- Seals the gap between a mower's housing and its cutting motor's cup, which moves up and down to set the mowing height.
- Datum: underside of the housing's flat roof, on the cutter's axis.
- Roof: 80 mm opening, inside a well 148 mm across. A clamp ring with a 111 mm bore is passed over this part from below, and presses it to the roof out to 60 mm radius, leaving a 1.6 mm gap.
- Cup: 74 mm across at its foot, slightly wider above. The foot hangs 55 mm below the datum, and moves 20 mm up and down from there. A shield screwed under it leaves a 1.1 mm gap at the cup's edge.
- The cutter must sink by its own weight, 11 N.
- Wet clippings, hose water. 30,000 a year.

The cutter has only 11 N to pull itself down, so the seal must fold, not stretch. I press it in EPDM, which stands weather and can be stripped off its core over the undercuts.

The folds run between 40 and 52 mm inner radius. Each flank is about 13 mm long and 1 mm thick. At the lowest setting the nine flanks share 65 mm, about 7 mm each, so they still hang slack. I estimate 0.1 N/mm, or 2 N at the end of travel. The folds measure 109 mm outside and pass through the clamp ring.

The top flange is 2 mm thick, and the clamp squeezes it by a fifth.

At the bottom an 8 mm collar is moulded 72.6 mm across, stretched 2 per cent over the cup. A 1.4 mm lip turns in under the cup's edge, where the shield squeezes it too.

The part in build123d (millimetres):

```python
"""Bellows, drawn at the middle of its travel. z is up, and the underside of the housing's roof lies at z = 125."""

from build123d import *

WELL_Z = 125
CUP_Z = (70, 181)
CUP_D = 74
BELLOWS_T, BELLOWS_FOLDS, COLLAR, LIP_R = 1.4, 4, 8, 35.4
FLANGE_R = 60
FLANGE_T = 2
FOLD_R = (52, 40)                                           # deep, so that the cutter sinks by its own weight
COLLAR_D = CUP_D - 1.4                                      # stretched 2 % over the motor cup


def outline(*runs):
    """A closed flat face: a list of points is a curve through them, a single point a corner."""
    edges, last, first = [], None, None
    for run in runs:
        points = [Vector(p) for p in (run if isinstance(run, list) else [run])]
        first = points[0] if first is None else first
        if last is not None and (last - points[0]).length > 1e-6:
            edges.append(Edge.make_line(last, points[0]))
        if len(points) > 1:
            edges.append(Edge.make_spline(points))
        last = points[-1]
    if (last - first).length > 1e-6:
        edges.append(Edge.make_line(last, first))
    return Face(Wire(edges))


def turned(*points):
    """A body of revolution about z through (radius, z); a third number rounds that corner."""
    profile = outline(*(p if isinstance(p, list) else p[:2] for p in points))
    for r, z, radius in (p for p in points if isinstance(p, tuple) and p[2:]):
        profile = profile.fillet_2d(radius, [profile.vertices().sort_by_distance((r, z))[0]])
    return Solid.revolve(Plane.XZ * profile, 360, Axis.Z)


def bellows_line(out=0):
    """The inner face from the lip under the cup up to the flange, or the face further out."""
    z0, z1, count = CUP_Z[0] + COLLAR, WELL_Z - FLANGE_T, 2 * BELLOWS_FOLDS + 1
    folds = [(FOLD_R[k % 2] + out * 1.8, z0 + (z1 - z0) * (k + 1) / count) for k in range(count)]
    return [(LIP_R, CUP_Z[0] - out), (COLLAR_D / 2 + out, CUP_Z[0] - out), (COLLAR_D / 2 + out, z0 - out), *folds]


with BuildPart() as bellows:
    add(turned(*bellows_line(), (FOLD_R[0], WELL_Z), (FLANGE_R, WELL_Z), (FLANGE_R, WELL_Z - FLANGE_T), *bellows_line(BELLOWS_T)[::-1]))

result = bellows.part
```
